The owner of a pool robot opens its rear top to lift out the debris basket, and should see from outside that the basket is in place. Stains should not stand out.

Positions in mm: x from the centre plane, y rearward, z from the floor.

- The upper hull ends at y 9, with a bulge of radius 37 about (0, −10). The surface continues from there: 214 high at y 0 and 197.5 at y 120.
- The lower hull's rim is at z 155, 267 wide, to y 164.
- Two hinge arms offer flat feet at z 200.5, with screws at x ±54 and ±70, y 26.
- A latch is screwed on at x ±24, y 132, z 178.
- The basket's cover must stay down. Its grip runs along y 75, 189 high to x ±51 and 179.5 from there to x ±84; its rear top is at z 171. A clogged basket, at 0.04 bar, pushes up with about 88 N.
- Trapped air must escape.
- Sun, chlorinated water; 30,000 a year.

Seeing the basket calls for a clear material, and knocks at the poolside call for a tough one. Smoked polycarbonate gives both, and the tint hides stains. Plain polycarbonate yellows and turns brittle in the sun, so the grade must be UV-stabilised. It is injection moulded in a polished tool, 3 mm thick. The sides lean inward by 24°, so the skin releases easily.

A 1 mm gap follows the upper hull's edge and its bulge. Bosses of 6.4 mm hang from the skin to the hinge feet and the latch, with pilot holes for 2.9 mm tapping screws. A web ties the two latch posts together.

Stepped ribs at x ±75 end 0.5 mm above the basket cover's grip and its rear top, so the cover can lift only that far. Each step has a cross rib. A 3 mm hole at y 40 lets the air out.

CAD program (CadQuery, mm):

```python
"""Lid."""

import math
import cadquery as cq

WALL = 3
DRAFT = 0.6
SMALL_PILOT = 2.3
SMALL_BOSS = 6.4
SIDES = (1, -1)
SEAM_Z, HALF_WIDTH, REAR_Y, REAR_R, TUMBLEHOME = 155, 133.5, 164, 62, 24
CROWN = [(-180, 207, 1), (-120, 213.5, 1.03), (-60, 215, 1.03), (0, 214, 0.98), (60, 208.5, 0.8), (120, 197.5, 0.58), (180, 179, 0.4)]
DROOP = [(0, 0), (50, 1), (85, 4.5), (107, 14), (120, 28), (138, 54)]
LID_Y = 9
LID_GAP = 1
PUMP_Y = -10
BULGE_R = 37
HINGE_X = 62
FOOT_AT = (8, 26)
FOOT_Z = 200.5
LATCH_AT, LATCH_Z, LID_RIB_X, LID_RIB_Z, VENT_Y = (24, 132), 178, 75, 180, 40
BASKET_TOP = 168


def lean(height, angle=DRAFT):
    return height * math.tan(math.radians(angle))


def cones(places, z, d, top_d, length):
    """Upright cones that start at z."""
    cone = cq.Solid.makeCone(d / 2, top_d / 2, length)
    return cq.Workplane("XY", origin=(0, 0, z)).pushPoints(places).eachpoint(lambda loc: cone.moved(loc), True)


def pilots(places, z, d, depth):
    """Cored holes for tapping screws, with draft."""
    return cones(places, z, d + 0.1, d + 0.1 - 2 * lean(depth), depth)


def ribs(xs, y, z, width, height, length):
    """Ribs that hang from z and narrow as they run down."""
    down = cq.Plane(origin=(0, y, z), xDir=(1, 0, 0), normal=(0, 0, -1))
    return cq.Workplane(down).pushPoints([(x, 0) for x in xs]).rect(width, height).extrude(length, taper=DRAFT)


def tub_outline(z, inset, front):
    """The body in plan: straight sides and two large corners at the rear."""
    x, y, r = HALF_WIDTH - inset, REAR_Y - inset, REAR_R - inset
    return (
        cq.Workplane("XY", origin=(0, 0, z))
        .moveTo(-x, front)
        .lineTo(x, front)
        .lineTo(x, y - r)
        .tangentArcPoint((x - r, y), relative=False)
        .lineTo(r - x, y)
        .tangentArcPoint((-x, y - r), relative=False)
        .close()
    )


def dome(inset):
    """All that lies under the skin of shell and lid, so much inside it. An inner dome runs on below the seam."""
    sections, below = [], 4 if inset else 0
    for y, height, droop in CROWN:
        points = [cq.Vector(s * x, y, height - droop * drop) for s, run in ((-1, DROOP[:0:-1]), (1, DROOP)) for x, drop in run]
        parameters = [p.x for p in points]
        curve = cq.Edge.makeSpline(points, parameters=parameters)
        moved = [p + curve.tangentAt(p.x, mode="parameter").cross(cq.Vector(0, -1, 0)) * inset for p in points]
        curve = cq.Edge.makeSpline(moved, parameters=parameters)
        a, b = moved[0], moved[-1]
        base = cq.Wire.makePolygon([b, cq.Vector(b.x, y, 130), cq.Vector(a.x, y, 130), a])
        sections.append(cq.Wire.assembleEdges([curve, *base.Edges()]))
    tub = tub_outline(
        SEAM_Z - below, inset / math.cos(math.radians(TUMBLEHOME)) - lean(below, TUMBLEHOME), -200
    ).extrude(70, taper=TUMBLEHOME)
    return cq.Workplane(obj=cq.Solid.makeLoft(sections)).intersect(tub)


def shell_room(grow, z=140, height=80):
    """What the top shell takes of the skin: all ahead of the lid, and the bulge round the outlet."""
    bulge = cq.Workplane("XY", origin=(0, PUMP_Y, z)).circle(BULGE_R + grow).extrude(height)
    return (
        cq.Workplane("XY", origin=(0, LID_Y + grow - 100, z))
        .rect(300, 200)
        .extrude(height)
        .union(bulge)
        .edges("|Z")
        .edges(cq.selectors.BoxSelector((-2 * BULGE_R, -300, 0), (2 * BULGE_R, 300, 300)))
        .fillet(12 - grow)
    )


def under_crown(places, z, d=SMALL_BOSS):
    """Bosses that hang from the skin and end at z, with the given diameter there."""
    return cones(places, z, d, d + 2 * lean(220 - z), 220 - z)


def make_lid():
    feet = [(s * HINGE_X + t * FOOT_AT[0], FOOT_AT[1]) for s in SIDES for t in SIDES]
    posts = [(s * LATCH_AT[0], LATCH_AT[1]) for s in SIDES]
    hinge_xs = [s * HINGE_X for s in SIDES]
    rib_xs = [s * LID_RIB_X for s in SIDES]

    inside = (
        ribs(hinge_xs, FOOT_AT[1] - 3.5, 214, 2.2, 17, 214 - FOOT_Z)  # ribs that bear on the hinge arms' feet
        .union(under_crown(feet, FOOT_Z))
        .union(under_crown(posts, LATCH_Z))
    )
    for y0, y1, z in ((63, 90, LID_RIB_Z), (88, 110, 175), (108, 128, BASKET_TOP + WALL + 0.5)):  # stepped ribs; the first and the last step hold the basket's cover down
        inside = inside.union(ribs(rib_xs, (y0 + y1) / 2, 212, 2.2, y1 - y0, 212 - z))
        inside = inside.union(ribs(rib_xs, (y0 + y1) / 2, 212, 18, 2.2, 210 - z))  # each with its cross rib
    inside = inside.union(ribs([0], LATCH_AT[1], 212, 2 * LATCH_AT[0], 2.2, 212 - LATCH_Z - 7))  # a web between the latch's posts

    return (
        dome(0)
        .cut(dome(WALL).cut(inside))
        .cut(shell_room(LID_GAP))
        .cut(cq.Workplane("XY", origin=(0, VENT_Y, 200)).circle(3 / 2).extrude(20))
        .cut(pilots(feet, FOOT_Z, SMALL_PILOT, 8))
        .cut(pilots(posts, LATCH_Z, SMALL_PILOT, 13.5))
    )


result = make_lid()
```
